A pallet truck's drive unit hangs from a carrier plate that rides up and down on two fixed posts. This part guides the plate on its post.

- Heights are above the truck's base plate, with the truck at rest.
- The post is 25 mm in diameter. Two wrapped bushes, 28 mm outside and 25 mm long, run on it.
- The carrier plate is 20 mm of mild steel, underside at 238.
- A coil spring of 42 mm inside diameter stands on the plate's top, round this part, and needs a flat seat.
- A fixed bridge lies at 360. An 8 mm buffer ring, 26 x 36, sits on this part's upper end.
- Travel is 6 mm down to the base plate and 14 mm up until the buffer meets the bridge. This part makes both stops.
- The wheel pulls with up to 1.8 kN at floor level, 42 mm below the base plate; two posts share it.
- 600 a year.

The farther apart the bushes, the less the wheel's pull tilts the carrier. So the slider takes all the height there is: 360 - 6 - 14 - 8 = 332 mm, with a bush at each end, 307 mm between centres. The lower pair then carries 1.2 times the pull. That is 1.1 kN per bush, or 1.7 MPa.

A seamless S235 tube, 40 mm outside, passes through the spring with 1 mm all round. The 27 mm bore clears the post by 1 mm, so only the bushes touch. Their 28 mm seats are 26 mm deep and leave 6 mm of wall, enough of an end face for the buffer above and for the stop below.

The tube is welded to the plate on the underside only, as the spring needs the top flat. Weld heat bends it slightly, so both seats are reamed in line afterwards.

The model, in build123d:

```python
"""Carrier slider. z runs up from its lower end, which at rest stands 6 mm above the base plate.
BASE_Z, FLOOR_Z (the base plate's top) and UPRIGHT_TOP (the bridge's underside) are heights above the ground."""

from build123d import *

LEAD_IN = 0.5
PLATE = 12
BASE_Z = 30
FLOOR_Z = BASE_Z + PLATE
UPRIGHT_TOP = 402
DROOP, BUMP, BUFFER_T = 6, 14, 8  # the wheel's travel down, and up to the buffers; the buffers' thickness
SLIDER_L = UPRIGHT_TOP - FLOOR_Z - DROOP - BUMP - BUFFER_T
SLIDER_D, SLIDER_BORE, SLIDER_BUSH = 40, 27, (28, 25)


def outline(points, radii=None):
    """A polygon whose corners, by their number, are rounded."""
    with BuildSketch(mode=Mode.PRIVATE) as sketch:
        Polygon(*points, align=None)
        for k, radius in (radii or {}).items():
            fillet(sketch.vertices().sort_by_distance(points[k])[0], radius)
    face = sketch.sketch.face()
    return face if face.normal_at().Z > 0 else -face


def turn(profile):
    """Revolves a half section [(radius, z), ...] about z."""
    revolve(Plane.XZ * outline(profile), Axis.Z)


def stepped(steps, z, edge=LEAD_IN, inside=False):
    """One side of a turned half section from z upward: steps are (diameter, z of its end); every edge that stands out by more than edge is chamfered."""
    way, points = -1 if inside else 1, []
    for k, (d, end) in enumerate(steps):
        before, after = (steps[j][0] if 0 <= j < len(steps) else d - way * 9 for j in (k - 1, k + 1))
        low, high = (edge if way * (d - other) > 2 * edge else 0 for other in (before, after))
        points += [(d / 2 - way * low, z), (d / 2, z + low)][not low:] + [(d / 2, end - high), (d / 2 - way * high, end)][:1 + bool(high)]
        z = end
    return points


def bush(outside, inside, z=0, edge=LEAD_IN):
    return stepped(outside, z, edge) + stepped(inside, z, edge, True)[::-1]


SLIDER = bush([(SLIDER_D, SLIDER_L)], [(SLIDER_BUSH[0], SLIDER_BUSH[1] + 1), (SLIDER_BORE, SLIDER_L - SLIDER_BUSH[1] - 1), (SLIDER_BUSH[0], SLIDER_L)])
profile = SLIDER

with BuildPart() as piece:
    turn(profile)

result = piece.part
```
